- The bar across the top of a folding step ladder. A climber steadies himself by it, and it is the carrying handle.
- It spans between two plastic corners whose shoulders are 346 mm apart.
- Each corner has a spigot 20 mm long, made to suit this part's ends. The spigots have a fastener hole of 4.1 mm, 10 mm from the shoulder, facing the rear.
- Load: 300 N across the bar, at worst in the middle.
- Bare hands grip it, sometimes wet ones. Indoor use.
- The corners' outside follows the bar's, so there is no step under the hand.
- Needed: 60,000 a year.

A round tube 30 mm across fills the hand and is a stock size. In 6063-T6 with a 1 mm wall its section modulus is 639 mm³. The worst load gives 300 × 346 / 4 / 639 = 41 MPa, far below yield, so a thicker wall would only add mass.

The tube is sawn square to 346 mm and butts against both shoulders. One 4.1 mm hole lies 10 mm from each end, through the rear wall only. A blind rivet there holds the spigot, and the side that faces the climber stays plain. Anodising keeps the aluminium from marking the hands.

The part in CadQuery (millimetres):

```python
"""Handrail."""

import cadquery as cq

SIDES = (-1, 1)
TRACK = 392  # between the middles of the rails
HANDRAIL_D, HANDRAIL_WALL = 30, 1
CORNER_L = 46
SPIGOT_L = 20
RIVET_HOLE = 4.1
RIVET_GRIP = 4
HANDRAIL_HOLES = [(side * (TRACK - CORNER_L - SPIGOT_L) / 2, 0) for side in SIDES]  # riveted from behind

rivet_holes = (
    cq.Workplane("YZ", origin=(-HANDRAIL_D / 2, 0, 0))
    .pushPoints(HANDRAIL_HOLES)
    .circle(RIVET_HOLE / 2)
    .extrude(RIVET_GRIP)
)

handrail = (
    cq.Workplane("XZ")
    .circle(HANDRAIL_D / 2)
    .circle(HANDRAIL_D / 2 - HANDRAIL_WALL)
    .extrude((TRACK - CORNER_L) / 2, both=True)
    .cut(rivet_holes)
)

result = handrail
```
